Across the front of a classroom robot goes a bumper that also carries a sensor head. It is held between two side plates, 82 mm apart inside, by one M5 screw through each; the line through these screws is the datum. The plates end 8.5 mm ahead of it. The head's bracket needs two M5 threads, 32 mm apart, 3 mm above the datum and facing forward. A low obstacle may push the middle of the front with 100 N, and a knock of 20 N may hit the head 66.5 mm above the datum. The cab's nose starts about 20 mm above. Yearly need: 1,000.

For the face as a whole the knock on the head is the harder case, since its long lever twists the face: 20 × 66.5 = 1.3 N m. Steel of 1.5 mm keeps the stress at an estimated 130 MPa, still to be tested. Two 9 mm lips, folded back along the top and along the 54 mm lower edge, stiffen the face. For the 100 N push over an 81 mm span they leave under 35 MPa. The face has no slit: a 40 mm one low down would leave a plain strip only 5.3 mm high below it, and a low obstacle that meets this strip alone would put at least 250 MPa in it (100 × 40 / 8 = 500 N mm, on a section modulus of 2 mm³), where soft steel sheet may yield from 140 MPa. With the lower lip, the same 5.3 mm of the face would see about 80 MPa even if it took the push alone over the whole span (100 × 81 / 4 = 2,025 N mm, on 25 mm³). A push that low also twists the face by up to 100 × 12.5 = 1.25 N m, nearly as much as the knock, and belongs in the same test.

The face stands 8 mm ahead of the screws, just inside the plates' ends. An ear, 15 mm long and 14 mm high, folds back at each side. Face and ears have 7 mm holes for M5 rivet nuts. The holes in the ears end only 2 mm from the bend and would be pulled out of round, so all four are drilled after folding. The part is then powder coated with these holes plugged, since the coat would narrow them by over 0.1 mm and keep the rivet nuts out.

With one screw a side, only friction stops the bumper from turning. That is a weak spot to test.

The model, in build123d:

```python
"""Bumper. A face with stiffening lips along its top and its lower edge, and an ear at each end. A knock on the sensor head twists it, so it is as thick as the side plates.

The datum, the line through the side screws, lies at y = -116.5, z = 41; the front looks to -y, and z is up."""

from build123d import *

SHEET = 1  # the folded body
PLATE = 1.5  # side plates, bumper and servo bracket
BEND_R = 1  # inside radius of every bend
RIVET_HOLE = {4: 6, 5: 7}
RIVET_HEAD = 0.5  # a reduced head's height
HULL_X = 41  # inner face
FLANGE_X = HULL_X - RIVET_HEAD  # outer face of the flanges that lie between the plates
BUMPER_SCREW = (-116.5, 41)
BUMPER_Y, BUMPER_TOP_Z = -124.5, 54
BUMPER_TAB_L, BUMPER_TAB_H = 15, 14
BUMPER_LIP = 9  # folded back along the top and the lower edge
BUMPER_BOTTOM_Z = 28.5
BUMPER_CHIN = [(27, BUMPER_BOTTOM_Z + BEND_R + PLATE), (32.5, BUMPER_SCREW[1] - BUMPER_TAB_H / 2)]  # its flat starts at the lower lip's bend
NOSE_PITCH, NOSE_Z = 32, 44  # the two M5 threads for attachments


def both_sides(half):
    """A line of points with its mirror image before it."""
    return [(-x, y) for x, y in reversed(half)] + list(half)


def beside(line, distance):
    """The line that runs at a distance to the right of this one, with mitred corners."""
    points = [Vector(p) for p in line]
    rights = [(b - a).normalized().cross(Vector(0, 0, 1)) for a, b in zip(points, points[1:])]
    pairs = zip(rights[:1] + rights, rights + rights[-1:])
    return [tuple(p + (m + n) * (distance / (1 + m.dot(n))))[:2] for p, (m, n) in zip(points, pairs)]


def outline(*points):
    """A polygon's corners, anticlockwise."""
    area = sum(a[0] * b[1] - a[1] * b[0] for a, b in zip(points, points[1:] + points[:1]))
    return points if area > 0 else points[::-1]


def corners(sketch, *points):
    """The sketch's corners nearest to the points."""
    return [sketch.vertices().sort_by_distance((*p, 0))[0] for p in points]


def strip(*line, thickness=SHEET):
    """The section of a bent strip: the line is one face, and the metal lies to its right."""
    back = beside(line, thickness)
    with BuildSketch() as section:
        Polygon(*outline(*line, *reversed(back)), align=None)
        for k in range(1, len(line) - 1):
            a, b, c = (Vector(p) for p in line[k - 1:k + 2])
            outer, inner = (line[k], back[k]) if (b - a).cross(c - b).Z < 0 else (back[k], line[k])
            fillet(corners(section, inner), BEND_R)
            fillet(corners(section, outer), BEND_R + thickness)
    return section.sketch


def bend(start, angle, length, thickness=SHEET):
    """A bend along the x axis of the plane start, which lies on the sheet's outer face: it starts toward +y and turns inward."""
    with BuildPart() as fold:
        with BuildSketch(Plane.XZ):
            Rectangle(length, thickness, align=(Align.CENTER, Align.MAX))
        revolve(axis=Axis((0, 0, -BEND_R - thickness), (-1, 0, 0)), revolution_arc=angle)
    return start * fold.part


def edge(at, way, normal):
    """The plane of a sheet's edge at a point, from which a bend goes on along way."""
    return Plane(at, x_dir=Vector(way).cross(Vector(normal)), z_dir=normal)


def side_flanges(face_y, way, z, height, length, holes, hole_d, thickness=SHEET):
    """Two flanges, folded from the upright edges of a plate that stands across the hull at face_y, toward way along y."""
    fold = BEND_R + thickness
    with BuildPart() as flanges:
        add(bend(edge((FLANGE_X - fold, face_y, z), (1, 0, 0), (0, -way, 0)), 90, height, thickness))
        with BuildSketch(Plane.YZ.offset(FLANGE_X)) as flange:
            with Locations((face_y + way * (fold + length) / 2, z)):
                Rectangle(length - fold, height)
            fillet(flange.vertices().group_by(Axis.X)[-1 if way > 0 else 0], 1.5)
            with Locations(*holes):
                Circle(hole_d / 2, mode=Mode.SUBTRACT)
        extrude(amount=-thickness)
        mirror(about=Plane.YZ)
    return flanges.part


ear_z = BUMPER_CHIN[-1][1]
with BuildPart() as bumper:
    section = strip((BUMPER_Y, ear_z), (BUMPER_Y, BUMPER_TOP_Z), (BUMPER_Y + BUMPER_LIP, BUMPER_TOP_Z), thickness=PLATE)
    extrude(Plane.YZ * section, FLANGE_X - BEND_R - PLATE, both=True)
    # The lower lip keeps a low obstacle from bending the chin
    section = strip((BUMPER_Y + BUMPER_LIP, BUMPER_BOTTOM_Z), (BUMPER_Y, BUMPER_BOTTOM_Z), (BUMPER_Y, ear_z), thickness=PLATE)
    extrude(Plane.YZ * section, BUMPER_CHIN[0][0], both=True)
    with BuildSketch(Plane.XZ.offset(-BUMPER_Y)):
        Polygon(*outline(*both_sides(BUMPER_CHIN)), align=None)
    extrude(amount=-PLATE)
    with BuildSketch(Plane.XZ.offset(-BUMPER_Y)):
        with Locations(*both_sides([(NOSE_PITCH / 2, NOSE_Z)])):
            Circle(RIVET_HOLE[5] / 2)
    extrude(amount=-PLATE, mode=Mode.SUBTRACT)
    add(side_flanges(BUMPER_Y, 1, BUMPER_SCREW[1], BUMPER_TAB_H, BUMPER_TAB_L, [BUMPER_SCREW], RIVET_HOLE[5], PLATE))

result = bumper.part
```
